A walking robot carries its computer on the outside of its rear wall. This piece guards the cards against knocks.

- The wall is 196 mm wide and 80 mm high, with four M3 threads at the corners of a rectangle 180 mm wide and 56 mm high, centred on it.
- The cards are 150 mm wide and 76 mm high, on the same centre. With their screw heads they stand 73 mm out.
- Cables plug into the cards' upper edges and rise from there.
- The cards are cooled by air alone.
- The machine's length leaves 76 mm behind the wall.
- It comes off with one tool and must not shake loose in walking.

One is needed a year.

Cables leave upwards and warm air wants to rise, so I leave top and bottom open. The cover is then a plain channel: one strip of 1.5 mm 5052 sheet, laser-cut and bent four times at a 2 mm radius, which this alloy takes without cracking.

It is 80 mm high like the wall and stands 76 mm out. That leaves 1.5 mm over the screw heads and about 3 mm beside the cards. Nine slots, 5 by 50 mm, in the rear face let more air through, and are too narrow for a finger.

The sides turn out into flanges that reach 97 mm from the centre, 1 mm inside the wall's edge. Their 3.4 mm holes sit 90 mm out, far enough from the bend for a wedge-lock washer to lie flat under each M3 screw.

The part in FreeCAD (millimetres):

```python
"""Computer cover."""

import FreeCAD as App
import Part
from FreeCAD import Vector

CLEAR = {3: 3.4, 4: 4.5, 5: 5.5, 6: 6.6}
WALL_H = 80
COVER_W, COVER_DEEP, COVER_T, COVER_BEND, COVER_FLANGE, COVER_HOLES = 158, 76, 1.5, 2, 18, (180, 56)
VENT, VENT_PITCH, VENTS = (5, 50), 14, 9


def corners(size):
    return [(sx * size[0] / 2, sy * size[1] / 2) for sx in (-1, 1) for sy in (-1, 1)]


def bend_edges(shape, heights):
    """The long edges at the given heights, without those at the flange ends."""
    return [
        e for e in shape.Edges
        if abs(e.Length - WALL_H) < 1e-4
        and abs(e.CenterOfMass.x) < COVER_W / 2 + COVER_T
        and any(abs(e.CenterOfMass.z - z) < 1e-4 for z in heights)
    ]


def vent_slot(x):
    """A slot along y, as tall as the cover."""
    r = VENT[0] / 2
    y = VENT[1] / 2 - r
    a, b = Vector(x + r, -y, 0), Vector(x + r, y, 0)
    c, d = Vector(x - r, y, 0), Vector(x - r, -y, 0)
    outline = Part.Wire([
        Part.LineSegment(a, b).toShape(),
        Part.Arc(b, Vector(x, y + r, 0), c).toShape(),
        Part.LineSegment(c, d).toShape(),
        Part.Arc(d, Vector(x, -y - r, 0), a).toShape(),
    ])
    return Part.Face(outline).extrude(Vector(0, 0, COVER_DEEP))


end = COVER_W / 2 + COVER_FLANGE
inner = COVER_W / 2 - COVER_T / 2
outer = COVER_W / 2 + COVER_T / 2
COVER_PATH = [
    (end, 0), (inner, 0), (inner, COVER_DEEP - COVER_T),
    (-inner, COVER_DEEP - COVER_T), (-inner, 0), (-end, 0),
    (-end, COVER_T), (-outer, COVER_T), (-outer, COVER_DEEP),
    (outer, COVER_DEEP), (outer, COVER_T), (end, COVER_T),
]

points = [Vector(x, -WALL_H / 2, z) for x, z in COVER_PATH]
cover = Part.Face(Part.makePolygon(points + points[:1])).extrude(Vector(0, WALL_H, 0))

# Outside and inside of the bends
cover = cover.makeFillet(COVER_BEND + COVER_T, bend_edges(cover, (0, COVER_DEEP)))
cover = cover.makeFillet(COVER_BEND, bend_edges(cover, (COVER_T, COVER_DEEP - COVER_T)))

vents = [vent_slot((i - (VENTS - 1) / 2) * VENT_PITCH) for i in range(VENTS)]
holes = [
    Part.makeCylinder(CLEAR[3] / 2, COVER_T + 2, Vector(x, y, -1))
    for x, y in corners(COVER_HOLES)
]
cover = cover.cut(vents + holes)

result = cover
Part.show(result)
```
